- Front cover of a ball-shaped camera housing; it holds the window in front of the lens.
- All distances are from the ball's centre, forward along the lens axis.
- The housing ends in a flat face at 32 mm. It takes two 2.2 × 9.5 mm thread-forming screws, 29 mm above and below the axis, with heads 4.2 mm wide and 1.8 mm high.
- Window: a clear disc, 32 mm across and 2 mm thick.
- Lens: 27 mm across, front rim at 41 mm.
- The ball turns inside a fork that clears a 50 mm radius by 1.5 mm, so nothing may stand outside that radius.
- Landing shocks of 8 g; dust, wet grass, sun.
- Make 30 a year.

Everything must stay inside a 50 mm sphere, so the lid is a slice of that sphere from 32 to 46 mm. Sintered nylon gives the 1.6 mm shell, bosses and window seat in one piece, painted against the weather.

The window lies in a 32.4 mm recess, with its inner face at 44 mm and 3 mm of air to the lens. Its outer face is flush at 46 mm, where the sphere is still 39 mm across. Behind it a ledge 2.2 mm wide and 1.2 mm thick gives a bonding face. The 28 mm opening clears the lens all round.

Two 8 mm bosses take the screws. The heads sit 3 mm above the joint face in 5 mm wells, below the sphere's surface, and 6.5 mm of thread reaches the housing.

The model, in build123d:

```python
"""Ball lid."""

from build123d import *

HEAD_R = 50
BALL_WALL = 1.6
LID_Y = 32
WINDOW_D = 32
WINDOW_T = 2
WINDOW_Y = 44
LID_SCREW_Z = 29


def station(y):
    """Across the lens axis, y forward of the ball's centre; it faces back, so a negative extrusion runs forward."""
    return Plane.XZ.offset(-y)


def oblong(plane, x0, x1, y0, y1, radius=0):
    with BuildSketch(plane) as sketch:
        with Locations(((x0 + x1) / 2, (y0 + y1) / 2)):
            Rectangle(abs(x1 - x0), abs(y1 - y0))
        if radius:
            fillet(sketch.vertices(), radius)
    return sketch.sketch


def discs(plane, diameter, *centres):
    with BuildSketch(plane) as sketch:
        with Locations(*(centres or [(0, 0)])):
            Circle(diameter / 2)
    return sketch.sketch


CUT = Mode.SUBTRACT
LID_SCREWS = [(0, -LID_SCREW_Z), (0, LID_SCREW_Z)]

with BuildPart() as room:
    Sphere(HEAD_R - BALL_WALL)
    split(bisect_by=station(WINDOW_Y - 1.2))
    extrude(discs(station(LID_Y), 8, *LID_SCREWS), -20, mode=CUT)
with BuildPart() as lid:
    Sphere(HEAD_R)
    extrude(oblong(Plane.XY, -60, 60, LID_Y, WINDOW_Y + WINDOW_T), 60, both=True, mode=Mode.INTERSECT)
    add(room.part, mode=CUT)
    extrude(discs(station(LID_Y), WINDOW_D - 4), -20, mode=CUT)
    extrude(discs(station(WINDOW_Y), WINDOW_D + 0.4), -5, mode=CUT)
    extrude(discs(station(LID_Y), 2.4, *LID_SCREWS), -20, mode=CUT)
    extrude(discs(station(LID_Y + 3), 5, *LID_SCREWS), -20, mode=CUT)

result = lid.part
```
